- One side of a forklift's lifting carriage: it links mast rollers to the side-shift shafts.
- Datum: lower roller axis; rearward is toward the forks.
- Roller stubs: 50 mm, at the datum and 670 above; up to 30 kN fore and aft on each.
- Shafts: 80 mm, at 112.7 rearward, 5 up, and 106 rearward, 390 up. Each has an end cap with an M10 screw 62 above its axis.
- Side-shift cylinder: M16 screw, 109 rearward, 200 up.
- Three 12 mm lines pass at 112 rearward, 120 up.
- Welded on: a cross tie inside, 280 to 320 up; a chain lug outside, 260 to 340 up.
- Room: 82 forward; rearward, to the fork carrier, which shifts sideways, 186 at 60 below, 177 at 455 up. The forks' hooks stand 2 in front of the carrier and, up to 95 up, the fork-tip sensors' cables 7.
- 80 a year.

All the interfaces are holes or welds on flat faces, so a 25 mm S355 plate, laser cut, does the whole job.

The weakest place is the section through the upper shaft's hole. The top roller's 30 kN acts 280 mm above it, a moment of 8.4 kN m. With 153 mm of steel left beside the hole, the stress is about 75 MPa.

The rear edge slopes by 1°, parallel to the fork carrier behind it, and keeps 9 mm clear of it, 7 mm of the forks' hooks and only 2 mm of the sensors' cables. Those cables must be clipped to the carrier, so that they can't bow into the gap as it shifts. Above the upper shaft the plate narrows, since only the roller is left to carry.

The shafts' holes are cut at 80.4 mm and not bored; the screwed end caps hold the shafts. Stub holes are 50 mm, ready for welding. The 56 mm window passes the three lines together, and the caps' holes are tapped M10. Sharp from the laser, the window's edges could chafe the lines, so both are rounded by 2 mm before the plate is painted.

CAD program (CadQuery, mm):

```python
"""Roller plate. x runs rearward and y up; the lower roller's axis lies at x 1782, y 230."""

import math

import cadquery as cq

MAST_Y = 1782
CARRIAGE_ROLLERS = (230, 900)
STUB_D = 50
ROLLER_PLATE_T = 25
ROLLER_PLATE_REAR = 1950
SHAFT_Y = 1888
SHAFT_Z = (235, 620)
SHAFT_D = 80
SHIFT_Z = 430
CAP_SCREW = (0, 62)
HOSE_WAY = (1894, 350)
BACK_LEAN = 1  # the fork carrier leans back about its upper shaft by as much as the laden mast bends
EDGE_BREAK = 0.3


def leant(z):
    drop = SHAFT_Z[1] - z
    lean = math.radians(BACK_LEAN)
    return SHAFT_Y + drop * math.sin(lean), SHAFT_Z[1] - drop * math.cos(lean)


*SHAFT_AT, SHIFT_AT = [leant(z) for z in (*SHAFT_Z, SHIFT_Z)]

top = CARRIAGE_ROLLERS[1] + 50
plate = (
    cq.Workplane("XY")
    .polyline([(1718, 170), (ROLLER_PLATE_REAR + 9, 170), (ROLLER_PLATE_REAR, 685), (1840, top), (1718, top)])
    .close()
    .extrude(ROLLER_PLATE_T)
    .edges("|Z")
    .fillet(20)
    .faces("|Z")
    .edges()
    .chamfer(EDGE_BREAK)
)

plate = (
    plate
    # too long for the mill: the shafts' seats are cut, not bored
    .pushPoints(SHAFT_AT)
    .circle((SHAFT_D + 0.4) / 2)
    .cutThruAll()
    .pushPoints([(MAST_Y, z) for z in CARRIAGE_ROLLERS])
    .circle(STUB_D / 2)
    .cutThruAll()
    .pushPoints([SHIFT_AT])
    .circle(17.5 / 2)
    .cutThruAll()
    .pushPoints([(y + CAP_SCREW[0], z + CAP_SCREW[1]) for y, z in SHAFT_AT])
    .circle(10 / 2)
    .cutThruAll()
    .pushPoints([HOSE_WAY])
    .circle(56 / 2)
    .cutThruAll()
)

# sharp edges would chafe the lines
result = (
    plate.edges("%CIRCLE")
    .filter(lambda e: abs(2 * e.radius() - 56) < 0.01)
    .fillet(2)
)
```
